- Cradle on a server sled's right side wall for a storage controller's battery. The pack, about 40 × 25 mm, is added later and brings its own adhesive tape.
- Datum: the wall's mounting face, x 0, with the sled's inside at negative x; y along the wall; z up from the sled's underside. Millimetres.
- Two steel standoffs, 4.2 across, stand 3 out of the face at y -28.5 and 1.5, z 15. They take M3 screws with 7 mm washers.
- A T-shaped slot in the wall, centred on y -14.5: bar 7 × 2 at z 32 to 34, stem 2 wide down to z 29. It is open for 1.4 behind the face.
- Room: 15 inward, y -40 to 25, z up to 40.
- Warm air, up to 55 °C; flame class V0.
- 40,000 a year.

The pack is light, so a moulded PC-ABS V0 tray with a 2 mm back is enough. A rim 8.5 mm deep frames 41.8 × 26.3 mm and is open at the top for fingers and a cable.

Plastic under a screw head creeps and lets the screw go loose. The holder therefore lies round the standoffs: its bosses are as high as the steel, and the holes are 4.5 mm. The washer clamps on steel and only overlaps the plastic.

A T-shaped key on the back enters the wall's slot with about 0.2 mm of play at each side. It is 1.2 mm long, so it stays inside the wall's outer face.

One screw lies inside the cradle. Its head stands 3.9 mm off the back. On a flat back the pack's tape touches nothing but that head, so the pack rocks on steel and can drop out of the open side. Two flat pads, 12 × 16 mm and 4.2 mm high, therefore stand one at each side of the screw. The tape sticks to them, 0.3 mm clear of the head, and the rim reaches 4.3 mm past them to hold the pack sideways. The pads are hollow from behind, with 1.6 mm walls, so that they don't sink as they cool. Every wall draws toward the open side and the hollows draw toward the back, so the mould needs no slides.

The model, in CadQuery:

```python
"""Battery holder. Empty cradle for a storage controller's battery, keyed to the wall. Its back is x = 0."""

import math

import cadquery as cq

WIDTH = 210.9
T = 1.0
OUT = WIDTH / 2
IN = OUT - T
PANEL_SUNK = 0.4
STANDOFF_D, STANDOFF_H = 4.2, 4                       # self-clinching, flush with the outside
WALL = 1.6
HOLDER_Y, HOLDER_SCREWS, HOLDER_Z, KEY_Y, KEY_Z = 167.5, (139, 169), 15, 153, 31
HOLDER_X = IN - PANEL_SUNK
PROUD = STANDOFF_H - T

SCREWS = [(y - HOLDER_Y, HOLDER_Z) for y in HOLDER_SCREWS]
FRAME_W, FRAME_H, FRAME_DEPTH = 45, 29.5, 8.5
FRAME_Z = 9 + FRAME_H / 2
DRAW = FRAME_DEPTH * math.tan(math.radians(1))        # how far each frame wall face draws in at the rim
PAD_W, PAD_H, PAD_RISE = 12, 16, 4.2                  # the inner screw's head rises 3.9
PADS = [(21, SCREWS[1][0] + s * 11.5) for s in (-1, 1)]      # z, y; below the key, clear of the washer


def tee(u, v, stem, length, bar, height, taper):
    """A T, hanging from its top edge at v."""
    upright = (
        cq.Workplane("YZ").center(u, v - length / 2).rect(stem, length).extrude(height, taper=taper)
    )
    crossbar = (
        cq.Workplane("YZ").center(u, v - stem / 2).rect(bar, stem).extrude(height, taper=taper)
    )
    return upright.union(crossbar)


# Back plate, with an ear for the outer screw
plate = (
    cq.Workplane("YZ", origin=(-2, 0, 0))
    .polyline([(-33, 9), (22.5, 9), (22.5, 38.5), (-22.5, 38.5), (-22.5, 22), (-33, 22)])
    .close()
    .extrude(2)
)

# Frame around the battery, open at the top; its walls thin towards the rim
pocket = (
    cq.Workplane("YZ", origin=(-2 - FRAME_DEPTH, 0, FRAME_Z))
    .rect(FRAME_W - 2 * WALL + 2 * DRAW, FRAME_H - 2 * WALL + 2 * DRAW)
    .extrude(FRAME_DEPTH, taper=1)
)
gap = (
    cq.Workplane("YZ", origin=(-2 - FRAME_DEPTH, 0, 35))
    .rect(24 + 2 * DRAW, 10)
    .extrude(FRAME_DEPTH, taper=1)
)
frame = (
    cq.Workplane("ZY", origin=(-2, 0, FRAME_Z))
    .rect(FRAME_H, FRAME_W)
    .extrude(FRAME_DEPTH, taper=1)
    .cut(pocket)
    .cut(gap)
)

# Pads for the battery's tape, hollow from behind
pads = (
    cq.Workplane("ZY", origin=(-2, 0, 0))
    .pushPoints(PADS)
    .rect(PAD_H, PAD_W)
    .extrude(PAD_RISE, taper=1)
)
hollows = (
    cq.Workplane("ZY")
    .pushPoints(PADS)
    .rect(PAD_H - 2 * WALL, PAD_W - 2 * WALL)
    .extrude(2 + PAD_RISE - WALL, taper=1)
)

key = tee(KEY_Y - HOLDER_Y, KEY_Z + 2.8, 1.6, 4.6, 6.6, OUT - HOLDER_X - 0.2, 0.5)

# Screw bosses and the holes that take the standoffs
bosses = (
    cq.Workplane("YZ", origin=(-PROUD, 0, 0))
    .pushPoints(SCREWS)
    .circle(7.6 / 2)
    .extrude(PROUD - 2)
)
holes = (
    cq.Workplane("YZ", origin=(-PROUD, 0, 0))
    .pushPoints(SCREWS)
    .circle((STANDOFF_D + 0.3) / 2)
    .extrude(PROUD)
)

result = plate.union(frame).union(pads).union(key).union(bosses).cut(holes).cut(hollows)
```
